Each end of a sealed ball bearing needs an outer guard against stones and coarse dirt. It stands still with the outer ring while a 27.6 ring turns inside it.

Measured outward from the plane of the balls:
- A flat seal washer lies in the outer ring with its top at 6.05.
- Level with the washer's top, the outer ring has a groove, 41.6 at the mouth and 42.6 at the bottom. Its outer flank slopes inward from 6.55 at the mouth to 6.36 at the bottom.
- The seal's rubber bead, 36.8 across outside, reaches 7.95 and must be squeezed by 0.3.
- Keep within 10.

The guard also holds the washer down, permanently. The bench has a small press and no welding or riveting. It will be splashed with water. Make 40,000 a year.

The groove can hold the guard if its rim grows after it is in place. So I stamp it from 0.35 DC01, soft enough to form twice. The rim is drawn as a curl that passes the 41.6 mouth. A ring punch then presses the curl flat on the washer, and it spreads to 42.4, which puts 0.4 a side under the sloping flank. The flank wedges it down onto the washer.

From the rim a wall 38 across rises to a flat crown at 8. The crown's inner face is at 7.65, which squeezes the bead by the 0.3 asked. Inside the wall, the bead has 0.25 a side.

The hole is 28.2, a gap of 0.3 round the turning ring. The bends are rounded 0.2 inside, and zinc plating protects it from splashes.

CAD program (build123d, mm):

```python
"""Shield. As set: its curled rim is pressed flat on the seal carrier, and so has spread into the outer ring's groove."""

from build123d import *

SHEET = 0.35
SHIELD_D, SHIELD_Z, SHIELD_HOLE, SHIELD_R = 38, 8, 28.2, 0.2
SEAL_SEAT_Z = 5.7
RIM_D = 42.4
RIM_Z = SEAL_SEAT_Z + SHEET

wall = SHIELD_D / 2
with BuildPart() as shield:
    with BuildSketch(Plane.XZ) as section:
        Polygon((SHIELD_HOLE / 2, SHIELD_Z), (SHIELD_HOLE / 2, SHIELD_Z - SHEET), (wall - SHEET, SHIELD_Z - SHEET), (wall - SHEET, RIM_Z),
                (RIM_D / 2, RIM_Z), (RIM_D / 2, RIM_Z + SHEET), (wall, RIM_Z + SHEET), (wall, SHIELD_Z), align=None)
        for corner, radius in (((wall, SHIELD_Z), SHIELD_R + SHEET), ((wall - SHEET, SHIELD_Z - SHEET), SHIELD_R),
                               ((wall - SHEET, RIM_Z), SHIELD_R + SHEET), ((wall, RIM_Z + SHEET), SHIELD_R)):
            fillet(section.vertices().sort_by_distance(corner)[0], radius)
    revolve(axis=Axis.Z)

result = shield.part
```
